Needed: 100,000 a year of the upper half of a 90-tube rack. It guides the tubes at the top, and the full rack is lifted by it. Datum: footprint centre at bench level; x along, y rearward, z up; mm.

Requirements:
- Tubes 12 to 13 diameter, 15 x 6 places, pitch 16, centred, 13.2 to 14 clear. A 75 long tube starts at z 4.5 and must show 15.
- Lower half, rear: barbed tabs 3.6 wide, 3 thick, 4.8 over barbs, at x ±40, ±88, z 32 and x ±24, ±72, z 4.5. Catch faces at y 50.95, tips at 52.45. Its rear edges are at y 49.4, its floor rim is at z 6.
- Lower half, front: holes at x ±40, ±88, y -46.9, from z 33.5 down to 28, where they are 4.9 x 1.9.
- Locks permanently, without sway; tabs must not stick out.
- Lifts 30 N.
- Steam at 121 °C.
- Front recognisable by sight.

The tabs behind and the holes in front call for a wall on each side of the top grid. Moulded flat in polypropylene and folded on two 0.35 mm webs, all three panels come from one mould without slides.

The grid's upper face is at z 62, so 17.5 mm of a 75 mm tube shows. A large corner at each front place marks the front.

The rear wall has eight holes of 3.9 x 3.3 mm, each behind a recess 1.6 mm deep that hides the barbs. The lower tabs sit right at the wall's foot, so four lugs run 2.5 mm further down to close their holes. Ribs on the posts bear on the top grid and the floor rim against sway.

Four front legs end in pairs of barbed prongs, each 1.5 x 1.6 mm. Half the lift, 15 N, over four pairs is 3.8 N on 4.8 mm²: 0.8 MPa, plus a few MPa of bending. Entering the holes strains them 1.5 x 1.5 x 0.45 / 5.65² = 3.2%.

The model, in FreeCAD:

```python
"""Rack top, built upside down: the grid's upper face lies at z = 0, z points down and +y to the front.

To stand it on the brief's datum, turn it 180 degrees about x and raise it by HEIGHT.
"""

import FreeCAD as App
import Part
from FreeCAD import Vector
from math import copysign, radians, tan

COLUMNS, ROWS, PITCH = 15, 6, 16
OPENING, OPENING_R, MOUTH_R = 13.6, 2, 0.8
WIDE_R = 6  # at the grid's four corners, and at one corner of each place in the front row
LENGTH, WIDTH, CORNER_R = 248, 105, 10
HEIGHT, MIDDLE = 62, 33.5  # upper faces of the two grids
WALL = 3  # the walls, both grids and the floor's rim
DRAFT, STEEP = 1, 3  # the steeper draft leads a snap in, or lets steel shut on steel
RIM_R, EDGE_R = 1.2, 0.5
NOTCH, NOTCH_DEPTH, NOTCH_R = 2, 3, 0.8
FOOT, FOOT_TAPER = 3, 0.2
STUB = 2.5  # the lugs' reach below the rear wall, less than FOOT so that they stay off the bench
WALL_LENGTH, POST, INNER_POST = 192, 14, 40.5
OUTER_POST = (WALL_LENGTH - POST) / 2
POSTS = [-OUTER_POST, -INNER_POST, INNER_POST, OUTER_POST]
BARS = [n * PITCH for n in (-5.5, -2.5, 2.5, 5.5)]  # the grid bars behind the posts: ribs and snaps stand here, between the tubes
RAIL, WINDOW_R = 7.5, 2
REAR_RAIL = 10
MARK_D, MARK_OFFSET, MARK_DEPTH = 5, 8.5, 0.1  # ejector marks on the posts
FOLD_MARK_D, FOLD_MARK_X, FOLD_MARK_OFFSET = 6, 67, 2  # three half marks along each fold, kept clear of the web
SEAM, SEAM_OFFSET = 0.4, 4.5
FOLD_R = 1.2
WEB, ROOT = 0.35, 0.4  # the web, and its rounded run-out into each panel
PLAY = 0.1
GAP = 0.5  # each fold stays open inside, to be rinsed; the upper front one has no stop, so the legs swing in to their holes
SETBACK = WALL + GAP  # from a fold's outer corner to its panels' inner edges
RIB, RIB_WIDTH, CREST = 9, 1.8, 6.4  # ribs on the posts: length, thickness, and reach behind the wall's outer face
NIP = 0.05  # at a fold, a stop's tip is drawn so far into the panel that it presses on, its root about twice as far: no free play
REAR_PRONG, FRONT_PRONG, SLIT = 1, 1.5, 1.6  # the front prongs carry the load when the top grid is lifted
BARB, NOSE, NOSE_DROP, LEAD = 0.6, 1.5, 0.8, 0.4  # a square barb behind a nose of 28 degrees, with chamfers at its tip
CLEAR, LATCH = 0.15, 0.05  # room round a tab in its hole, and behind a seated barb
REAR_HOLE = 2 * (REAR_PRONG + CLEAR) + SLIT
RECESS, RECESS_HEIGHT, RECESS_DEPTH = 6, 4.5, 1.6  # the rear barbs and noses lie below the wall's face
FLOOR_SNAPS = [n * PITCH for n in (-4.5, -1.5, 1.5, 4.5)]  # on the floor's rear edge, between the seats and clear of the ribs
LUG = 12  # lugs under the rear wall close the holes for the floor's snaps, and end 0.5 above the bench
PEG = 1.6
COLLAR = 2.5
PIP_D, GRID_GATE = 2.5, (PITCH / 2, 0)
LOWER_SPAN, REAR_SPAN, UPPER_SPAN = MIDDLE - FOOT, HEIGHT - FOOT, HEIGHT - MIDDLE
UP = Vector(0, 0, 1)


def polygon(points):
    """A flat face with these corners."""
    return Part.Face(Part.makePolygon(points + points[:1]))


def enclosed(faces):
    """The solid within these faces, with every face turned outward."""
    outward = Part.makeSolid(Part.makeShell(faces)).Faces
    return Part.makeSolid(Part.makeShell(outward))


def grown(points, distance):
    """The corners of a counter-clockwise polygon whose sides are moved out by distance."""
    moved = []
    for n, point in enumerate(points):
        before = (point - points[n - 1]).normalize()
        after = (points[(n + 1) % len(points)] - point).normalize()
        a, b = Vector(before.y, -before.x, 0), Vector(after.y, -after.x, 0)
        moved.append(point + (a + b) * (distance / (1 + a.dot(b))))
    return moved


def frustum(points, distance, height):
    """The flat-sided solid from a counter-clockwise polygon to the one grown by distance, at that height above it."""
    ends = [point + UP * height for point in grown(points, distance)]
    faces = [polygon(points), polygon(ends)]
    for n in range(len(points)):
        faces.append(polygon([points[n - 1], points[n], ends[n], ends[n - 1]]))
    return enclosed(faces)


def tapered(length, width, radius, centre, height, taper=DRAFT):
    """A rectangle extruded along z from its centre, narrowing by the taper; its corners are round unless radius is 0."""
    inset = abs(height) * tan(radians(taper))
    a, b = length / 2 - radius, width / 2 - radius
    corners = [centre + Vector(x, y, 0) for x, y in ((a, b), (-a, b), (-a, -b), (a, -b))]
    if not radius:
        return frustum(corners, -inset, height)
    rise, end = UP * height, radius - inset
    faces, start_rim, end_rim = [], [], []
    for n, out in enumerate((Vector(1, 0, 0), Vector(0, 1, 0), Vector(-1, 0, 0), Vector(0, -1, 0))):
        corner, before = corners[n], corners[n - 1]
        low, high = corner + out * radius, corner + rise + out * end
        low_before, high_before = before + out * radius, before + rise + out * end
        faces.append(polygon([low_before, low, high, high_before]))
        faces.append(Part.makeLine(low, high).revolve(corner, UP, 90))
        start_rim += [Part.makeLine(low_before, low), Part.makeCircle(radius, corner, UP, 90 * n, 90 * n + 90)]
        end_rim += [Part.makeLine(high_before, high), Part.makeCircle(end, corner + rise, UP, 90 * n, 90 * n + 90)]
    faces += [Part.Face(Part.Wire(start_rim)), Part.Face(Part.Wire(end_rim))]
    return enclosed(faces)


def fold_reliefs(span, folds):
    """The room that lets a panel fold, along its +y (1) and -y (-1) edges."""
    edge = span / 2
    root = (edge - FOLD_R - ROOT, WEB)
    outline = [(edge - FOLD_R, 0), (edge + PLAY, 0), (edge + PLAY, WALL), (edge - SETBACK, WALL),
               root, (edge - FOLD_R, WEB)]
    points = [Vector(-(WALL_LENGTH + NOTCH) / 2, y, z) for y, z in outline]
    relief = polygon(points).extrude(Vector(WALL_LENGTH + NOTCH, 0, 0))
    relief = relief.makeFillet(ROOT, [e for e in relief.Edges
                                      if (e.CenterOfMass - Vector(0, *root)).Length < 0.01])
    return [relief.rotated(Vector(), UP, 0 if side > 0 else 180) for side in folds]


def plate(folds, gate):
    """A tier's round-cornered plate, notched at the ends of the walls, with its gate's pip."""
    part = tapered(LENGTH, WIDTH, CORNER_R, Vector(0, 0, WALL), -WALL)
    part = part.makeFillet(RIM_R, [e for e in part.Edges if e.BoundBox.ZMax < 0.01])
    notches = [tapered(NOTCH, 2 * NOTCH_DEPTH, NOTCH_R, Vector(x * (WALL_LENGTH + NOTCH) / 2, y * WIDTH / 2, 0), WALL)
               for x in (-1, 1) for y in (-1, 1)]
    part = part.cut(notches).cut(fold_reliefs(WIDTH, folds))
    pip = Part.makeCone(PIP_D / 2, PIP_D / 2 - FOOT_TAPER, CREST - WALL, Vector(*gate, WALL))
    return part.fuse(pip).removeSplitter()


def opening(wide):
    """The room of one tube's opening with its rounded mouth; wide lists the corners that have the large radius."""
    room = tapered(OPENING, OPENING, 0, Vector(), WALL)
    for x, y in ((1, 1), (-1, 1), (-1, -1), (1, -1)):
        edges = [e for e in room.Edges
                 if min(x * e.CenterOfMass.x, y * e.CenterOfMass.y) > OPENING / 2 - PLAY]
        room = room.makeFillet(WIDE_R if (x, y) in wide else OPENING_R, edges)
    side = PITCH - PLAY
    room = room.fuse(Part.makeBox(side, side, MOUTH_R, Vector(-side / 2, -side / 2, -MOUTH_R))).removeSplitter()
    mouth = [e for e in room.Edges if abs(e.CenterOfMass.z) < 0.01
             and max(abs(e.CenterOfMass.x), abs(e.CenterOfMass.y)) < OPENING / 2 + PLAY]
    return room.makeFillet(MOUTH_R, mouth)


def openings():
    """All the openings of the top grid; its front row lies at +y."""
    last_x, last_y = (COLUMNS - 1) * PITCH / 2, (ROWS - 1) * PITCH / 2
    kinds, rooms = {}, []
    for column in range(COLUMNS):
        for row in range(ROWS):
            x, y = column * PITCH - last_x, row * PITCH - last_y
            corner = ((copysign(1, x), copysign(1, y)),) if (abs(x), abs(y)) == (last_x, last_y) else ()
            front = ((-1, 1),) if y == last_y else ()
            wide = corner + front
            if wide not in kinds:
                kinds[wide] = opening(wide)
            rooms.append(kinds[wide].translated(Vector(x, y, 0)))
    return rooms


def prong_outline(prong, root, reach):
    """The outline of a snap's right prong along +y, from root, with its catch face at reach."""
    inner, outer = SLIT / 2, SLIT / 2 + prong
    return [(inner, root), (outer, root), (outer, reach), (outer + BARB, reach),
            (outer + BARB - NOSE_DROP, reach + NOSE), (inner, reach + NOSE)]


def rib(outline):
    """A rib of that outline on a wall's inner face, sloping down from its foot at y = 0."""
    height = CREST - WALL / 2
    part = frustum([Vector(x, y, CREST) for x, y in outline], height * tan(radians(DRAFT)), -height)
    below = [Vector(-PITCH / 2, y, z) for y, z in
             ((-RIB - 2, 0), (RIB, 0), (RIB, WALL + RIB), (-RIB - 2, WALL - 1))]
    return part.common(polygon(below).extrude(Vector(PITCH, 0, 0)))


def stops(span, side, nip=NIP):
    """The ribs at a wall's +y (1) or -y (-1) edge, which bear on the tier there."""
    edge = RIB_WIDTH / 2
    stop = rib([(-edge, -RIB), (edge, -RIB), (edge, 0), (-edge, 0)])
    return [stop.translated(Vector(x, span / 2 - WALL + nip, 0)).rotated(Vector(), UP, 0 if side > 0 else 180)
            for x in BARS]


def wall(span, rail, marks, folds=(1, -1)):
    """Four posts with a rail along each fold; marks: the y of the ejector marks."""
    sill, head = rail - span / 2, span / 2 - rail if 1 in folds else span
    part = tapered(WALL_LENGTH, span, 0, Vector(), WALL, -DRAFT)
    part = part.cut([tapered(right - left - POST, head - sill, WINDOW_R, Vector((left + right) / 2, (sill + head) / 2, 0), WALL)
                     for left, right in zip(POSTS, POSTS[1:])])
    part = part.makeFillet(EDGE_R, [e for e in part.Edges if abs(e.CenterOfMass.z) < 0.01
                                    and abs(e.CenterOfMass.x) < OUTER_POST and abs(e.CenterOfMass.y) < span / 2 - PLAY])
    part = part.cut(fold_reliefs(span, folds))
    hollows = [Part.makeCylinder(MARK_D / 2, MARK_DEPTH, Vector(x, y, 0)) for x in POSTS for y in marks]
    for side in folds:
        fold = side * span / 2
        clear = Part.makeBox(LENGTH, 2 * FOLD_MARK_OFFSET, MARK_DEPTH, Vector(-LENGTH / 2, fold - FOLD_MARK_OFFSET, 0))
        for x in (-FOLD_MARK_X, 0, FOLD_MARK_X):
            hollows += Part.makeCylinder(FOLD_MARK_D / 2, MARK_DEPTH, Vector(x, fold, 0)).cut(clear).Solids
        seam = side * (span / 2 - SEAM_OFFSET)
        hollows.append(Part.makeBox(LENGTH, SEAM, MARK_DEPTH, Vector(-LENGTH / 2, seam - SEAM / 2, 0)))
    return part.cut(hollows)


def rear_wall():
    """It stands with its lower ribs on the floor's rim, and the floor's snaps lie on the sills of their holes."""
    foot, middle = -REAR_SPAN / 2, LOWER_SPAN - (WALL + REAR_SPAN) / 2
    holes = [(x, middle) for x in BARS] + [(x, foot + WALL / 2 + CLEAR - LATCH) for x in FLOOR_SNAPS]
    part = wall(REAR_SPAN, REAR_RAIL, marks=[middle - MARK_OFFSET, middle + MARK_OFFSET], folds=(1,))
    ribs = stops(REAR_SPAN, -1, nip=-NIP) + stops(REAR_SPAN, 1)
    lugs = [tapered(LUG, 2 * STUB, WINDOW_R, Vector(x, foot, WALL), -WALL) for x in FLOOR_SNAPS]
    part = part.fuse(ribs + lugs).removeSplitter()
    # recesses and holes for the rear snaps
    part = part.cut([tapered(RECESS, RECESS_HEIGHT, EDGE_R, Vector(x, y, 0), RECESS_DEPTH) for x, y in holes])
    return part.cut([tapered(REAR_HOLE, WALL + 2 * CLEAR, 0, Vector(x, y, RECESS_DEPTH), WALL - RECESS_DEPTH)
                     for x, y in holes])


def top_grid():
    return plate(folds=(1, -1), gate=GRID_GATE).cut(openings())


def upper_wall():
    end, reach = UPPER_SPAN / 2 - PLAY, PLAY + WALL + COLLAR + LATCH
    part = wall(UPPER_SPAN, RAIL, marks=[end - MARK_OFFSET], folds=(-1,))
    # two ribs behind each leg run out as a front snap
    prong = rib(prong_outline(FRONT_PRONG, -RIB, reach))
    pair = [prong, prong.mirror(Vector(), Vector(1, 0, 0))]
    part = part.fuse([p.translated(Vector(x, end, 0)) for x in BARS for p in pair]).removeSplitter()
    # the legs' ends, and the room under the prongs
    part = part.cut(tapered(LENGTH, RIB, EDGE_R, Vector(0, end + RIB / 2, CREST - PEG), PEG - CREST, -STEEP))
    tips = [e for e in part.Edges
            if e.BoundBox.YMin > end + reach + NOSE - 0.01 and e.BoundBox.ZLength < 0.01]
    return part.makeChamfer(LEAD, tips)


def hinge():
    """The folded web from a panel's edge at y = 0 to the next panel."""
    outer, inner = WALL_LENGTH / 2, WALL_LENGTH / 2 + WEB * tan(radians(DRAFT))
    profile = polygon([Vector(-outer, 0, 0), Vector(outer, 0, 0), Vector(inner, 0, WEB), Vector(-inner, 0, WEB)])
    return profile.revolve(Vector(0, 0, FOLD_R), Vector(1, 0, 0), 90)


def half(span):
    """From a panel's middle to its web."""
    return App.Placement(Vector(0, span / 2 - FOLD_R, 0), App.Rotation())


# Where the walls lie, with the top grid at the origin
across = App.Placement(Vector(0, FOLD_R, FOLD_R), App.Rotation(Vector(1, 0, 0), 90))
rear = (half(REAR_SPAN) * across * half(WIDTH)).inverse()
front = half(WIDTH) * across * half(UPPER_SPAN)

panels = [rear_wall().transformed(rear.toMatrix()), upper_wall().transformed(front.toMatrix())]
webs = [hinge().transformed(place.toMatrix()) for place in (rear * half(REAR_SPAN), half(WIDTH))]

result = top_grid().fuse(panels + webs).removeSplitter()
Part.show(result)
```
